In a hydraulic chuck, this piston passes the push of a turning screw to the oil through a soft seal. It slides 3.5 mm, or 4.6 mm when released hot, in an 8 H6 honed cylinder, under 5.5 kN at 20 °C and up to 7 kN at 50 °C. Taking the seal's back face as datum, the screw's flat end, 7.7 mm across, bears 8 mm behind it, and the seal has a snap-on pocket ahead of it: a 3.4 mm neck for 0.9 mm, widening to 4.4 mm at a depth of 1.8 mm and ending 2.6 mm deep, with its mouth and floor rounded to 0.5 mm. The screw's rotation must not twist the seal, the seal must not be squeezed into the gap round the piston, and 2,000 pistons are needed each year.

Hard, smooth steel suits a short slide under 7 kN, so the piston is turned from 100Cr6, hardened and ground. The skirt is plain and 7.97 mm across, which one grinding pass can finish. With both tolerances the gap is 0.015 to 0.024 mm a side. The front edge stays sharp, because a chamfer there would open a wedge for the seal to creep into.

The screw bears on a raised pad only 4 mm across. At a friction of 0.15 and 5.5 kN, the pad passes on about 1.1 Nm of twist; contact over the screw's full 7.7 mm face would pass on 2.1 Nm. The pad's pressure is 7,000 / 12.6 = 560 MPa when hot, which hardened bearing steel carries.

The front stud fills the seal's pocket. Its 4.4 mm head holds the seal on without glue.

The part in CadQuery (millimetres):

```python
"""Piston."""

import cadquery as cq

RIM = 0.3
CORNER = 0.5
PISTON_D, PISTON_L, PAD_D, PAD_H = 7.97, 8, 4, 0.5
STUD_D, STUD_L, STUD_HEAD_L, STUD_NECK_D, STUD_NECK_L = 4.4, 2.6, 0.8, 3.4, 0.9


def stud_profile():
    """The dovetail stud that carries the seal, from its tip to the piston's face at z = 0."""
    return [(STUD_D / 2, -STUD_L), (STUD_D / 2, STUD_HEAD_L - STUD_L), (STUD_NECK_D / 2, -STUD_NECK_L), (STUD_NECK_D / 2, 0)]


def skirt_profile(stock=0):
    """The piston's skirt, sharp behind the seal, and the small pad that the screw bears on; stock is an allowance for grinding, 0 on the finished piston."""
    r, top = PISTON_D / 2, PISTON_L - PAD_H
    return [(r + stock, 0), (r + stock, top - RIM - stock), (r - RIM, top),
            (PAD_D / 2 + PAD_H, top), (PAD_D / 2, PISTON_L)]


piston = (
    cq.Workplane("XZ")
    .polyline([(0, -STUD_L)] + stud_profile() + skirt_profile() + [(0, PISTON_L)])
    .close()
    .revolve(360, (0, 0, 0), (0, 1, 0))
)

# The stud's tip, and its root in the piston's face
piston = piston.edges("<Z").fillet(CORNER)
piston = (
    piston.edges("%CIRCLE")
    .filter(lambda e: abs(e.Center().z) < 1e-4 and e.radius() < STUD_D / 2)
    .fillet(CORNER)
)

result = piston
```
